A phenolic friction disc, 3 mm thick at its centre, must turn with a motor shaft yet float along it while the brake opens and closes. This hub joins them. It sits against a shaft shoulder on a 16 mm seat, pressed over its first 4.5 mm and a slip fit after that, with a 4 × 4 × 8 mm key standing 1.5 mm out.

Its far end, 8.5 mm on, bears against a shim and the rear bearing. The disc's centre starts level with the hub's near end; it is fitted from the far end, and beyond it the hub passes through a plate with a 38 mm hole. Torque reaches 3.4 N m, and play between hub and disc should stay below 1°. It runs dry, and 20,000 are made a year.

Phenolic is weak in bearing pressure, so the torque is spread over eight straight-sided splines, 5.4 mm wide, from 28 to 32 mm across. At 15 mm radius the force is 227 N. On 3 mm of engaged length and about 1.0 mm of shared flank between the rounded corners of hub and disc, that is roughly 9 MPa if all eight share it.

Splines and keyway run straight through, so the hub is pressed to shape and sintered, and only the bore is ground. With 0.1 mm of clearance a flank, play is 0.2 / 15 rad, or 0.76°.

The 8.5 mm length also makes the hub the distance piece for the rear bearing. The far end of the splines is chamfered 0.5 mm to lead into the disc. The keyway is 1.8 mm deep, so the key never touches its floor and can't lift the hub off centre.

The part in CadQuery (millimetres):

```python
"""Brake hub."""

import math
import cadquery as cq

CHAMFER = 0.5
HUB_L = 8.5
HUB_SEAT = 16
HUB_CHAMFER = 0.3
SPLINES = 8
SPLINE_ROOT = 28
SPLINE_TIP = 32
SPLINE_W = 5.4
HUB_KEY, HUB_KEYWAY = (4, 4, 8, 2.5), 1.8
KEY_SLIP = 0.03


def revolved(points):
    """A round feature from its (r, z) profile."""
    return cq.Workplane("XZ").polyline(points).close().revolve(360, (0, 0), (0, 1))


def bore_with_lead_ins(diameter, length, size=CHAMFER):
    """A bore for a press fit, chamfered at both ends."""
    r = diameter / 2
    return [(0, 0), (r + size, 0), (r, size), (r, length - size), (r + size, length), (0, length)]


def keyway(key, bore, deep, length):
    return (
        cq.Workplane("XY")
        .rect(bore / 2 + deep, key[0] + KEY_SLIP, centered=(False, True))
        .extrude(length)
        .edges("|Z and >X")
        .fillet(0.15)
    )


def polar(r, angle):
    return (r * math.cos(angle), r * math.sin(angle))


def splines(length):
    """Straight-sided splines."""
    root, tip = SPLINE_ROOT / 2, SPLINE_TIP / 2
    at_root = math.asin(SPLINE_W / 2 / root)
    at_tip = math.asin(SPLINE_W / 2 / tip)
    pitch = 2 * math.pi / SPLINES

    section = cq.Workplane("XY").moveTo(*polar(root, -at_root))
    for i in range(SPLINES):
        mid = i * pitch
        section = (
            section.lineTo(*polar(tip, mid - at_tip))
            .threePointArc(polar(tip, mid), polar(tip, mid + at_tip))
            .lineTo(*polar(root, mid + at_root))
            .threePointArc(polar(root, mid + pitch / 2), polar(root, mid + pitch - at_root))
        )
    return section.close().extrude(length).edges("|Z").fillet(0.5)


land = SPLINE_TIP / 2 - 0.15
hub = (
    splines(HUB_L)
    .cut(revolved([(land - CHAMFER, HUB_L), (land, HUB_L - CHAMFER), (SPLINE_TIP, HUB_L - CHAMFER), (SPLINE_TIP, HUB_L)]))  # leads into the disc
    .cut(revolved(bore_with_lead_ins(HUB_SEAT, HUB_L, HUB_CHAMFER)))
    .cut(keyway(HUB_KEY, HUB_SEAT, HUB_KEYWAY, HUB_L))
)

result = hub
```
